Two end stops on a welding robot's turret catch the swinging lower arm at the shoulder. Design the elastic pad, the same for both.

- Seat: a flat iron ledge, 65 mm long and 36 mm deep from the turret's wall to its front. An upright shoulder closes one end, with a 5 mm radius in the corner. The ledge's front edge is rounded by 2.5 mm.
- The arm's edge comes down on the pad from above. It covers everything more than 4 mm from the wall.
- At the end of its programmed travel the edge is 29 mm above the ledge at one stop, and about 32 mm at the other. It should touch within the next 6 mm.
- A steel clip, screwed to the ledge's front, bears on the pad's front face, which must be flush with the ledge.
- Load: 1,000 N m at 153 mm, so 6.5 kN.
- 0 to 45 °C, spatter and dust.
- 800 a year.

A solid polyurethane block takes this load without any inner structure, and milling it from stock avoids a mould. It is bonded to the ledge.

The height of 28 mm puts the top 1 mm below the arm's edge at the end of travel at one stop, and about 4 mm below it at the other. The block is 60 mm long and 30 mm deep. Set flush with the ledge's front, it starts 6 mm from the wall, so all of it lies under the arm.

The four corners seen from the front are rounded by 7 mm, which clears the 5 mm radius in the seat. The flat top is then 46 × 30 mm, and the pressure is 6,500 / 1,380 = 4.7 MPa. Underneath, the ledge's rounded front edge leaves 46 × 27.5 mm to rest on, at 5.1 MPa. Being symmetrical, the pad fits either stop either way round.

The model, in OpenSCAD:

```openscad
// Stop pad. The origin is the middle of its front face; y points up from the ledge, and the pad reaches back to z = -30.
// PAD_Y holds its back and front as counted across the robot, where the turret's wall is at -66.

$fn = 96;

PAD = [60, 28];
PAD_Y = [-72, -102];
PAD_CORNER = 7;

// A rectangle about the origin, its corners rounded by radius.
module centred(size, radius) {
    offset(r = radius)
        square([size[0] - 2 * radius, size[1] - 2 * radius], center = true);
}

module stop_pad() {
    depth = PAD_Y[0] - PAD_Y[1];
    translate([0, 0, -depth])
        linear_extrude(height = depth)
            centred(PAD, PAD_CORNER);
}

stop_pad();
```
